Each belt pulley in a robot's wrist drive needs something on its outer end that holds it on the shaft and keeps the belt from walking off.

Take the pulley's outer end face as the datum. The pulley is 37 mm across its teeth and has a 14 mm bore, and the shaft ends 1 mm below that face with an M5 thread in its centre. The screw has a button head 9.5 mm across. The 12 mm belt runs on a 14 mm toothed length, and its back stands at 40.6 mm diameter. The pulley has its own flange at the inner end. A cover leaves 10 mm free in front of the face, screw head included.

The pulleys reach 4,625 r/min in a closed, dry belt room. A robot has four of them, which makes 1,200 a year.

One disc can do both jobs. The shaft ends 1 mm short of the pulley's face, so the centre screw pulls the disc against the pulley and not against the shaft.

The disc is 44 mm across. That is 1.7 mm beyond the belt's back all round, so the belt's edge meets a flat wall and can't climb over it. Making this flange separate leaves the pulley's teeth open at one end, and the belt slides on without forcing.

A 5.5 mm hole takes the M5 screw. The disc is 4 mm thick for the screw's sake, as the belt only brushes the rim. The screw's head presses inside the pulley's 14 mm bore, where nothing backs the disc, and at 5 N m it pulls with about 5 kN. That would bend a 2 mm disc to some 640 MPa at its hole, while S235 yields at 235 MPa; 4 mm brings this down to 160 MPa. Disc and screw head together take 6.75 mm of the 10 mm available.

I cut it by laser from S235 sheet, which suits 1,200 plain discs a year without a press tool. Tumbling rounds the edge that the belt touches, and zinc plating keeps rust out of the belt room.

CAD program (CadQuery, mm):

```python
"""Pulley washer."""

import cadquery as cq

CLEARANCE = {3: 3.4, 4: 4.5, 5: 5.5, 6: 6.6, 8: 9, 10: 11, 12: 13.5}
PULLEY_FLANGE_D = 44
PULLEY_WASHER_T = 4  # the screw's head presses on it over the pulley's open bore


def make_pulley_washer():
    return (
        cq.Workplane("XY")
        .circle(PULLEY_FLANGE_D / 2)
        .circle(CLEARANCE[5] / 2)
        .extrude(PULLEY_WASHER_T)
    )


result = make_pulley_washer()
```
